- Passes a pallet truck's lifting force from the ram's ball into the tower: 21.5 kN upwards in use, 25 kN at the relief valve's setting.
- Datum: the ball's centre, z upwards.
- The ball pushes on a hardened seat, 29.6 mm in diameter, whose flat back is at z = 13.
- The ram's head is 28 mm in diameter from z = -32 to -2 and leans up to 1.5 degrees fore and aft. Below it the ram widens to 35 mm.
- The ram must not turn in the socket. It has a 9 mm cross-hole, fore and aft, at z = -21.
- A 38.1 mm steel head plate, from z = -26 to 12.1, is bored to suit and wraps the socket from 8 mm behind the axis forwards. The rear stays open.
- A cover lies above z = 22.9, and a hose fitting below z = -36.
- One per truck, 2,000 a year.

The force pushes the seat against the end of a blind bore, so the socket is a thick cup, turned from an S355 slug that can be welded to the head plate.

The bore is 30 mm. That leaves 1 mm round the ram's head; at the mouth, 30 mm below the ball, a lean of 1.5 degrees uses 0.8 mm of it. The floor is 8 mm thick. At 25 kN, taken as a plate held at its edge, it sees about 93 MPa.

The outside is 56 mm, so the wall is 13 mm thick. The cup is 51 mm long and stands 4 mm below and 9 mm above the plate, which leaves room for a weld on both faces.

An M8 screw through the ram's cross-hole stops it from turning. The rear wall is tapped, because the screw can be reached there, and the front wall has an 8.2 mm hole that supports the screw's end.

CAD program (OpenSCAD, mm):

```openscad
// Ram socket. z = 0 is its mouth, 30 mm below the ball's centre, and +x points forwards.
//
// KEEPER_Z, BALL_Z and SOCKET_Z are heights above the floor with the forks down.

$fn = 96;

KEEPER_Z = 487;
BALL_Z = 508;
SOCKET_Z = 478;
SOCKET_D = 56;
SOCKET_BORE = 30;
SEAT_H = 11;
SOCKET_DEPTH = BALL_Z + 2 + SEAT_H - SOCKET_Z;

CHAMFER = 1;
eps = 0.01;

module socket() {
    r = SOCKET_D / 2;
    h = SOCKET_DEPTH + 8;

    difference() {
        rotate_extrude()
            polygon([
                [0, 0],
                [r - CHAMFER, 0],
                [r, CHAMFER],
                [r, h - CHAMFER],
                [r - CHAMFER, h],
                [0, h]
            ]);
        translate([0, 0, -eps])
            cylinder(d = SOCKET_BORE, h = SOCKET_DEPTH + eps);
    }
}

module keeper() {
    translate([0, 0, KEEPER_Z - SOCKET_Z]) {
        rotate([0, -90, 0]) cylinder(d = 8, h = SOCKET_D);
        rotate([0, 90, 0]) cylinder(d = 8.2, h = SOCKET_D);
    }
}

difference() {
    socket();
    keeper();
}
```
